- Holds the sliding bolt that locks a prosthetic elbow. 1,000 a year.
- Datum: elbow axis at mid-width; distances run toward the wrist.
- Bolt: along the forearm, 7 mm below the axis; 6 mm diameter, with a 4 mm tail from 54 mm on. Its tail needs guiding to about 98 mm. Its spring seats at 85 mm.
- Toothed sector: 23 mm radius, 4 mm thick. Its stops meet this part 1.5 mm below the axis, and a rubber pad 12.5 mm below.
- Elbow ball: encloses the sector, 31.3 mm radius about the upper arm's axis on this side. This part can enter it only by its slot, 11.8 mm wide at the narrowest.
- Side straps: inner faces 32.7 mm either side; 3 mm pins at 37 and 63 mm, 2 mm below the axis; M2.5 screw at 57 mm, level with it.
- Detent: 3 mm ball against the bolt's side at 49 mm, with spring and M4 screw, head seated 21 mm left of centre, looking toward the wrist.
- Cord fork: on top, two M3 screws at 46 and 52 mm, 8.2 mm right of centre, looking toward the wrist.
- Load: 860 N up or down on the bolt at 21 mm.

The bolt's load acts 28 mm from the line between the straps, so it twists whatever joins them: 860 × 0.028 = 24 N m, half to each side. I mill the carrier in one piece from 7075 aluminium, as a cross. Its bar is 12 mm wide and 11 mm high, with 8.5 mm hollows from both ends. At the hollows' thinnest wall, 1.25 mm, 12 N m gives about 50 MPa of shear; between the fork's screw holes it is higher, but only over some 3 mm. One hollow also houses the detent screw, whose head seats on its floor, so the spring's squeeze is fixed.

The bar ends in pads 33 mm long, which spread the pins and screws along the straps. A square nose carries the bolt close to the sector and is stepped to clear its teeth. Behind the bar an 8 mm square shank runs on to 98 mm and guides the tail in a 4.1 mm bore. The main bore is reamed to 6 mm for 45 mm only. Fillets of 3.2 mm join the bar to nose and shank.

CAD program (build123d, mm):

```python
"""Lock carrier."""

from build123d import *

SCREW_HOLE = 3.2                       # for M3
TAP_DRILL = {2.5: 2.05, 3: 2.5, 4: 3.3, 5: 4.2, 6: 5}
STRAP_Y = 32.7
SIDE_SCREW_X = -57
SIDE_SCREW_M = 2.5
STRAP_PIN_XS = (-63, -37)
STRAP_PIN_Z = -2
STRAP_PIN_D = 3
OUTLET_Y = 8.2
OUTLET_SCREW_PITCH = 6
BOLT_Z = -7
BOLT_D = 6
BOLT_SHOULDER = -23.4
CARRIER_BACK, CARRIER_SEAT, CARRIER_LIP, CARRIER_LIP_Z, CARRIER_REAMED, CARRIER_FILLET = -98, -85, -21.4, -9.5, 45, 3.2
SPINE_W, SHANK_W, SHANK_FROM, SHANK_BORE = 11, 8, -59, 4.1    # the square nose that takes the bolt's load, and the shank that guides its tail
SPINE_LOW, SPINE_HIGH = BOLT_Z - SPINE_W / 2, BOLT_Z + SPINE_W / 2
BAR_X, BAR_W, BAR_BORE, BAR_BORE_Y = -49, 12, 8.5, 14.5    # the hollow cross bar that the elbow's moment twists
BAR_PAD_T, BAR_PAD_XS, BAR_FOOT_XS, BAR_PAD_LOW, BAR_PAD_HIGH = 4.5, (-66.5, -33.5), (-59, -38), -7, 3.5
DETENT_Y = 21
DETENT_M = 4
DETENT_THREAD = 7.5
MAX = (Align.CENTER, Align.CENTER, Align.MAX)


def half_section(points):
    """The (radius, z) half section of a turned piece. A third number makes the edge that ends there an arc of that radius."""
    with BuildSketch(Plane.XZ) as sketch:
        with BuildLine():
            for a, b in zip(points, points[1:] + points[:1]):
                RadiusArc(a[:2], b[:2], b[2]) if len(b) > 2 else Line(a[:2], b)
        make_face()
    return sketch.sketch


def drilled(d, depth, thread=None, thread_depth=0):
    """A blind hole down from z = 0, with the drill's point, and its thread."""
    mouth = [(thread / 2, 0), (thread / 2, -thread_depth), (d / 2, -thread_depth)] if thread else [(d / 2, 0)]
    with BuildPart() as hole:
        revolve(half_section([(0, 0), *mouth, (d / 2, -depth), (0, -depth - 0.3 * d)]), Axis.Z)
    return hole.part


def near(at, y):
    """A place in the side view whose z points to the near side."""
    return Location(Plane((at[0], y, at[1]), (1, 0, 0), (0, -1, 0)))


def far(at, y):
    return Location(Plane((at[0], y, at[1]), (1, 0, 0), (0, 1, 0)))


def outward(at, y):
    return far(at, y) if y > 0 else near(at, y)


def along(x, y=0, z=0):
    """A place whose z runs along the forearm, toward the elbow."""
    return Location(Plane((x, y, z), (0, 1, 0), (1, 0, 0)))


STRAP_PINS = [(x, STRAP_PIN_Z) for x in STRAP_PIN_XS]
OUTLET_SCREW_XS = [BAR_X + side * OUTLET_SCREW_PITCH / 2 for side in (-1, 1)]


def carrier_pads(xs):
    """Plan of the two pads for the straps, or of the shorter feet under them."""
    with BuildSketch() as sketch:
        with Locations((sum(xs) / 2, 0)), GridLocations(0, 2 * STRAP_Y - BAR_PAD_T, 1, 2):
            Rectangle(xs[1] - xs[0], BAR_PAD_T)
    return sketch.sketch


def carrier_cross(xs):
    """Plan of cross bar, nose and shank, with pads or feet at the bar's ends."""
    with BuildSketch() as sketch:
        with Locations((BAR_X, 0)):
            Rectangle(BAR_W, 2 * STRAP_Y)
            Rectangle(CARRIER_LIP - BAR_X, SPINE_W, align=(Align.MIN, Align.CENTER))
            Rectangle(BAR_X - CARRIER_BACK, SHANK_W, align=(Align.MAX, Align.CENTER))
        add(carrier_pads(xs))
        fillet([v for v in sketch.vertices() if abs(abs(v.X - BAR_X) - BAR_W / 2) < 0.01 and abs(v.Y) < STRAP_Y - 1], CARRIER_FILLET)
    return sketch.sketch


with BuildPart() as carrier:
    for plan, low, high in ((carrier_pads(BAR_PAD_XS), SPINE_HIGH, BAR_PAD_HIGH), (carrier_cross(BAR_PAD_XS), BAR_PAD_LOW, SPINE_HIGH), (carrier_cross(BAR_FOOT_XS), SPINE_LOW, BAR_PAD_LOW)):
        extrude(Pos(0, 0, low) * plan, high - low, dir=(0, 0, 1))
    with Locations((BOLT_SHOULDER, 0, CARRIER_LIP_Z)):    # the nose is stepped to clear the sector
        Box(5, 2 * SPINE_W, SPINE_W, align=(Align.MIN, Align.CENTER, Align.MIN), mode=Mode.SUBTRACT)
    with Locations(*[(SHANK_FROM, 0, BOLT_Z + side * SHANK_W) for side in (1, -1)]):
        Box(SHANK_FROM - CARRIER_BACK, 2 * SHANK_W, SHANK_W, align=(Align.MAX, Align.CENTER, Align.CENTER), mode=Mode.SUBTRACT)
    with Locations(along(CARRIER_LIP, 0, BOLT_Z)):
        Cylinder(BOLT_D / 2 - 0.1, CARRIER_LIP - CARRIER_SEAT, align=MAX, mode=Mode.SUBTRACT)
        Cylinder(BOLT_D / 2, CARRIER_REAMED, align=MAX, mode=Mode.SUBTRACT)
        Hole(SHANK_BORE / 2)
    with Locations(far((BAR_X, BOLT_Z), STRAP_Y)):
        add(drilled(BAR_BORE, STRAP_Y - BAR_BORE_Y), mode=Mode.SUBTRACT)
    with Locations(near((BAR_X, BOLT_Z), -STRAP_Y)):
        Hole(BAR_BORE / 2, STRAP_Y - DETENT_Y)
    with Locations(*[(x, OUTLET_Y, SPINE_HIGH) for x in OUTLET_SCREW_XS]):
        Hole(SCREW_HOLE / 2, SPINE_W)
    for side in (1, -1):
        with Locations(outward((SIDE_SCREW_X, 0), side * STRAP_Y)):
            Hole(SIDE_SCREW_M / 2, BAR_PAD_T)
        with Locations(*[outward(pin, side * STRAP_Y) for pin in STRAP_PINS]):
            Hole(STRAP_PIN_D / 2, BAR_PAD_T)
    with Locations(near((BAR_X, BOLT_Z), -DETENT_Y)):
        add(drilled(TAP_DRILL[DETENT_M], DETENT_Y, DETENT_M, DETENT_THREAD), mode=Mode.SUBTRACT)

result = carrier.part
```
